This part turns a plain tube into a hinged arm on a folding quadcopter. 8,000 a year.

The tube is 12 mm outside and 10 mm inside. It has a vertical 2 mm hole on the pivot axis for a spring pin 22 mm long. From its inner end a 3 mm wide slot runs along the top, to a round end 4 mm short of the axis. Use the slot to line the holes up.

Above and below the tube's centre sits a bearing bush: flange face at 9 mm, bore about 4.9 mm once fitted, open to 11.5 mm. An O-ring, 8 mm bore and 1.5 mm cord, goes between you and each flange and should be squeezed to 1.2 mm, to brake the swing.

Motor thrust puts 0.66 N m of bending through the joint, which the two bushes take as 32 N each, sideways. It must survive crashes.

The trunnions are small and take the knocks, so I mould the collar in PA6 with 30% glass. The mould opens along the trunnions, which keeps the parting line off their running faces.

A sleeve 14 mm long and 16 mm across holds the tube in a 12.1 mm socket. A key, 2.9 mm wide with a round nose, runs into the tube's slot and stops where the pin holes are in line. The steel pin then goes through both trunnions and the tube, ties them together and stiffens the trunnions.

Each side steps up in turn. A shoulder at 7.8 mm leaves 1.2 mm for the O-ring. An 8.2 mm hub stretches the ring slightly and ends at 8.9 mm, 0.1 mm short of the flange. The 4.8 mm trunnion ends at 11.4 mm, with a 0.5 mm chamfer to find the bush. Under 32 N it bends at about 4 MPa.

The model, in OpenSCAD:

```openscad
// Pivot collar. Its key runs into the stub's slot and stops where the pin's holes are in line.

$fn = 96;
eps = 0.01;

PLATE = 1.5;
GAP = 20;  // between power board and upper plate
DRAFT = 0.6;
TUBE_D = 12;
TUBE_BORE = 10;
SOCKET_D = TUBE_D + 0.1;
PIN_D = 2;
COLLAR_D = 16;
COLLAR_L = 14;
// slot in the stub: width, centre of its round end
COLLAR_KEYWAY = 3;
COLLAR_KEY_X = -5.5;
KEY_PLAY = 0.1;
FRICTION_BORE = 8;
FRICTION_SQUEEZED = 1.2;
// the ring lies on the one and is stretched over the other
SHOULDER_D = 12.4;
RING_HUB_D = FRICTION_BORE + 0.2;
BUSH_BORE = 5;
BUSH_FLANGE = 1;
TRUNNION_D = BUSH_BORE - 0.2;  // the reamed bore closes as the bush is pressed in, and then leaves 0.1 of play
END_PLAY = 0.2;
LEAD_IN = 0.5;
EDGE = 0.3;
SOCKET_EDGE = 0.4;
TRUNNION_END = GAP / 2 + PLATE - END_PLAY / 2;
RING_SEAT = GAP / 2 - BUSH_FLANGE - FRICTION_SQUEEZED;

hub = GAP / 2 - BUSH_FLANGE - END_PLAY / 2;
key = COLLAR_KEYWAY - KEY_PLAY;

// Shoulder, ring hub and trunnion of the upper side
module pivot() {
    rotate_extrude()
        polygon([
            [0, 0],
            [SHOULDER_D / 2, 0],
            [SHOULDER_D / 2 - RING_SEAT * tan(DRAFT), RING_SEAT],
            [RING_HUB_D / 2, RING_SEAT],
            [RING_HUB_D / 2, hub - EDGE],
            [RING_HUB_D / 2 - EDGE, hub],
            [TRUNNION_D / 2, hub],
            [TRUNNION_D / 2, TRUNNION_END - LEAD_IN],
            [TRUNNION_D / 2 - LEAD_IN, TRUNNION_END],
            [0, TRUNNION_END]
        ]);
}

module body() {
    intersection() {
        rotate([0, 90, 0])
            cylinder(d = COLLAR_D, h = COLLAR_L, center = true);
        cube([2 * COLLAR_L, 2 * COLLAR_D, 2 * RING_SEAT], center = true);
    }
    for (side = [0, 1])
        mirror([0, 0, side])
            pivot();
}

// The spring pin is squeezed down to the hole by its countersink
module pin_hole() {
    sink_r = PIN_D / 2 + EDGE;
    sink = sink_r / tan(30);
    cylinder(d = PIN_D, h = 2 * (TRUNNION_END + eps), center = true);
    for (side = [0, 1])
        mirror([0, 0, side])
            translate([0, 0, TRUNNION_END - sink])
                cylinder(r1 = 0, r2 = sink_r + eps * tan(30), h = sink + eps);
}

module socket() {
    rotate([0, 90, 0]) {
        cylinder(d = SOCKET_D, h = COLLAR_L + 2 * eps, center = true);
        for (side = [0, 1])
            mirror([0, 0, side])
                translate([0, 0, COLLAR_L / 2 - SOCKET_EDGE - eps])
                    cylinder(r1 = SOCKET_D / 2 - eps, r2 = SOCKET_D / 2 + SOCKET_EDGE + eps,
                             h = SOCKET_EDGE + 2 * eps);
    }
}

module collar_key() {
    round_x = COLLAR_KEY_X + COLLAR_KEYWAY / 2 - key / 2;
    translate([0, 0, TUBE_BORE / 2 + KEY_PLAY])
        linear_extrude((COLLAR_D - TUBE_D) / 2) {
            translate([round_x, 0])
                circle(d = key);
            translate([-COLLAR_L / 2, -key / 2])
                square([round_x + COLLAR_L / 2, key]);
        }
}

union() {
    difference() {
        body();
        pin_hole();
        socket();
    }
    collar_key();
}
```
